This body carries brake, rear bearing and encoder of a 40 mm servo motor. Distances run rearward from its front face, angles from the outlet side, anticlockwise seen from the front. It centres in a 37 mm bore. On a 46 mm circle, M3 screws hold it at 135° and 315°; M4 keys pass at 45° and 225°. The 34 mm brake ends at 42.8, held from behind by M2 screws at radius 14.8, 90°, 210° and 330°. A 19 x 6 bearing fills 42.8 to 48.8 and brings 23 N radially, 68 N rearward. A cover, 35 mm bore, meets it at 45, M1.6 screws ±10.6 out, ±17.9 across. The encoder carrier, 21.6 mm bore, stands at 47.5 on M2 screws at radius 13.2, 60°, 180° and 300°. An outlet needs a flat 20.5 mm out, M2 threads 14 apart at 2.9, a 5.1 x 4 mm lead opening 2.6 mm toward 270° and an M2.5 earth thread 2.15 mm toward 90°, both at 3.75. IP65; 20,000 a year.

So many seats and threads on one body, 20,000 times a year, suit an A380 die casting with machined seats. Draft is 0.6°.

The brake bore is 34.2 mm and ends at 43 mm. The bearing's shoulder is at 48.8, so the ring stands 0.2 mm proud of the floor. The brake's screws then clamp the ring on its shoulder, and the brake does not touch the floor first. The end wall is 4.5 mm thick.

Both spigots are 2.5 mm long, with an O-ring groove 1.1 mm wide at the root. A 21.4 mm boss behind the bearing centres the encoder carrier.

All four corners are relieved, two for the M4 keys and two for the M3 heads, which bear on a collar 6.5 mm thick. The wall at a relief is 2.3 mm in front and about 1.9 mm at the rear. The outlet's pad is cast high and milled flat, so its gasket lies on one face.

CAD program (CadQuery, mm):

```python
"""Brake housing.

z = 0 is its front face and z points forward, so the brief's distances are negative here; x points to the outlet side.
Names in X_ and the outlet's "at" count from the motor's mounting face, 44.5 mm ahead of the front face.
"""

import math
import cadquery as cq

SIDE = 40
CORNER_R = 2
HOLE_CIRCLE_R = 23  # mounting holes and tie screws
TIE_ANGLES = (135, 315)
RELIEF_R = 3.6  # the corners are relieved round the screws
RELIEF_EDGE_R = 2
RELIEF_AT = HOLE_CIRCLE_R / math.sqrt(2) - RELIEF_R
CAST_EDGE_R = 0.5
FLANGE_T = 7
FRAME_L = 37.5
HOUSING_L = 45
X_FRAME = -FLANGE_T
X_HOUSING = X_FRAME - FRAME_L
X_COVER = X_HOUSING - HOUSING_L
LEAD_IN = 0.3
FIT = 0.02  # play of a spigot in its bore
COVER_PLAY = 0.04
M1_6 = 1.6
M2, M2_CLEAR = 2, 2.2
M2_5 = 2.5
M3_CLEAR = 3.4
GROOVE_W = 1.1
GROOVE_DEEP = 0.6
SPIGOT_L = 2.5
FRONT_SPIGOT_D = 35
FRAME_BORE = 37
COLLAR_T = 6.5
HOUSING_DRAFT = 0.6
HOUSING_BORE, HOUSING_DEEP = 34.2, 43
X_WALL = X_HOUSING - HOUSING_DEEP
REAR_SPIGOT_D = FRONT_SPIGOT_D
X_PLATFORM = X_COVER - SPIGOT_L
REAR_BEARING = (6, 19, 6)  # 626
REAR_SHOULDER_D, BEARING_PROUD = 16.5, 0.2  # the outer ring stands out of the wall, so that the brake's yoke clamps it on its shoulder
X_REAR_BEARING = X_WALL + BEARING_PROUD
X_SHOULDER = X_REAR_BEARING - REAR_BEARING[2]
REAR_BOSS_D, REAR_BOSS_H = 21.4, 4
SEAT_H, SEAT_L, SEAT_W = 0.5, 8, 20  # the milled pad that carries the power cap clear of the frame
YOKE_D = 34
WINDOW_D = 25.2
BRAKE_CIRCLE_R = (YOKE_D + WINDOW_D) / 4
BRAKE_SCREW_ANGLES = (90, 210, 330)
POST_CIRCLE_R = 13.2
POST_ANGLES = (60, 180, 300)
COVER_SCREW_AT = (10.6, 17.9)
COVER_TAP_DEEP = 3.6
CAP_DRAFT = 1
CAP_SCREW_Y = 7
CAP_TAP_DEEP = 3.3  # blind, since the screws lie outside the gasket
LOOP_X = -0.85
LOOP_L = 5.1
POWER_CAP = dict(at=-47.4, seat=SIDE / 2 + SEAT_H, slot=(2.6, 4))  # "slot" is the lead slot's y and width
EARTH_Y = -2.15


def polar(radius, degrees):
    return radius * math.cos(math.radians(degrees)), radius * math.sin(math.radians(degrees))


def ring_of(radius, angles):
    return [polar(radius, a) for a in angles]


def turned_by(corners, degrees):
    c, s = polar(1, degrees)
    return [(x * c - y * s, x * s + y * c) for x, y in corners]


def draft_inset(length, draft):
    return length * math.tan(math.radians(draft))


def section(corners):
    """Half a section (radius, z), revolved about z."""
    return cq.Workplane("XZ").polyline(corners).close().revolve()


def body_outline(z, inset):
    """The square outline of the body, with a relief in each corner."""
    half, wall = SIDE / 2 - inset, RELIEF_AT - inset
    edge_r, relief_r = RELIEF_EDGE_R - inset, RELIEF_R + inset
    relief = [(half, wall - edge_r), (half - edge_r, wall), (wall + relief_r, wall),
              (wall, wall + relief_r), (wall, half - edge_r), (wall - edge_r, half)]
    wire = cq.Workplane("XY", origin=(0, 0, z)).moveTo(half, edge_r - wall)
    for angle in (0, 90, 180, 270):
        p = turned_by(relief, angle)
        for start, end in ((p[0], p[1]), (p[2], p[3]), (p[4], p[5])):
            wire = wire.lineTo(*start).tangentArcPoint(end, relative=False)
    return wire.close().val()


def corner_ears(angles, thick, draft):
    """The ears that fill a casting's reliefs at the given angles; their rear edges are rounded."""
    inset = draft_inset(thick, draft)
    front = cq.Sketch().rect(SIDE, SIDE).vertices().fillet(CORNER_R)
    rear = cq.Sketch().rect(SIDE - 2 * inset, SIDE - 2 * inset).vertices().fillet(CORNER_R - inset)
    middle = RELIEF_AT - RELIEF_EDGE_R + SIDE / 2
    corners = (
        cq.Workplane("XY")
        .pushPoints(ring_of(middle * math.sqrt(2), angles))
        .rect(SIDE, SIDE)
        .extrude(-thick)
    )
    return (
        cq.Workplane("XY")
        .placeSketch(front, rear.moved(cq.Location(cq.Vector(0, 0, -thick))))
        .loft(ruled=True)
        .faces("<Z").edges().fillet(CAST_EDGE_R)
        .intersect(corners)
    )


def spigot(bore, face, way, play=FIT):
    """Section of a spigot for a bore, from the face to its tip, with the O-ring's groove at the root."""
    r, floor, tip = (bore - play) / 2, bore / 2 - GROOVE_DEEP, face + way * SPIGOT_L
    return [(floor, face), (floor, face + way * GROOVE_W), (r, face + way * GROOVE_W), (r, tip - way * LEAD_IN), (r - LEAD_IN, tip)]


def cap_seat(cap, face):
    """The seat of an outlet cap on a casting whose own origin lies at "face", counted like "at". On the seat, x points forward and y toward 270°."""
    return cq.Workplane(cq.Plane(origin=(cap["seat"], 0, cap["at"] - face), xDir=(0, 0, 1), normal=(1, 0, 0)))


def cap_holes(cap, face):
    """The lead slot and two screw holes under a cap."""
    y, wide = cap["slot"]
    slot = cap_seat(cap, face).center(LOOP_X, y).slot2D(LOOP_L, wide).extrude(-SIDE / 8)
    screws = (
        cap_seat(cap, face)
        .pushPoints([(0, CAP_SCREW_Y), (0, -CAP_SCREW_Y)])
        .circle(M2 / 2)
        .extrude(-CAP_TAP_DEEP)
    )
    return slot.union(screws)


def housing_pad(top):
    """The pad under the power cap, milled flat."""
    half, inset = SEAT_W / 2, draft_inset(SEAT_L, CAP_DRAFT)
    return (
        cq.Workplane("YZ", origin=(top, 0, 0))
        .polyline([(-half, 0), (half, 0), (half - inset, -SEAT_L), (inset - half, -SEAT_L)])
        .close()
        .extrude(-SEAT_L / 4)
    )


platform, bore, seat = X_PLATFORM - X_HOUSING, HOUSING_BORE / 2, (REAR_BEARING[1] + FIT / 2) / 2
end, shoulder, lip = platform - REAR_BOSS_H, X_SHOULDER - X_HOUSING, REAR_SHOULDER_D / 2

body = cq.Solid.makeLoft(
    [body_outline(0, 0), body_outline(-HOUSING_L, draft_inset(HOUSING_L, HOUSING_DRAFT))], True
)
front_spigot = section([(0, 0), *spigot(FRAME_BORE, 0, 1), (0, SPIGOT_L)])
# seats of cover and carrier
rear_spigot = section([(0, end), (REAR_BOSS_D / 2 - LEAD_IN, end), (REAR_BOSS_D / 2, end + LEAD_IN), (REAR_BOSS_D / 2, platform),
                       *spigot(REAR_SPIGOT_D, -HOUSING_L, -1, COVER_PLAY)[::-1], (0, -HOUSING_L)])
cavity = section([(0, end), (lip + LEAD_IN, end), (lip, end + LEAD_IN), (lip, shoulder), (seat, shoulder), (seat, -HOUSING_DEEP - LEAD_IN),
                  (seat + LEAD_IN, -HOUSING_DEEP), (bore, -HOUSING_DEEP), (bore, SPIGOT_L - LEAD_IN), (bore + LEAD_IN, SPIGOT_L),
                  (0, SPIGOT_L)])

housing = (
    cq.Workplane(obj=body)
    .union(housing_pad(POWER_CAP["seat"]))
    .union(corner_ears(TIE_ANGLES, COLLAR_T, HOUSING_DRAFT))
    .union(front_spigot)
    .union(rear_spigot)
    .cut(cavity)
)

tie_holes = cq.Workplane("XY").pushPoints(ring_of(HOLE_CIRCLE_R, TIE_ANGLES)).circle(M3_CLEAR / 2).extrude(-COLLAR_T)
wall = cq.Workplane("XY", origin=(0, 0, -HOUSING_DEEP))
brake_holes = (
    wall.pushPoints(ring_of(BRAKE_CIRCLE_R, BRAKE_SCREW_ANGLES))
    .circle(M2_CLEAR / 2)
    .extrude(X_PLATFORM - X_WALL)
)
post_holes = (
    cq.Workplane("XY", origin=(0, 0, -HOUSING_DEEP))
    .pushPoints(ring_of(POST_CIRCLE_R, POST_ANGLES))
    .circle(M2 / 2)
    .extrude(X_PLATFORM - X_WALL)
)
cover_taps = (
    cq.Workplane("XY", origin=(0, 0, -HOUSING_L))
    .rarray(2 * COVER_SCREW_AT[0], 2 * COVER_SCREW_AT[1], 2, 2)
    .circle(M1_6 / 2)
    .extrude(COVER_TAP_DEEP)
)
earth_screw = cap_seat(POWER_CAP, X_HOUSING).center(LOOP_X, EARTH_Y).circle(M2_5 / 2).extrude(-SIDE / 8)

result = (
    housing.cut(tie_holes)
    .cut(brake_holes)
    .cut(post_holes)
    .cut(cover_taps)
    .cut(cap_holes(POWER_CAP, X_HOUSING))
    .cut(earth_screw)
)
```
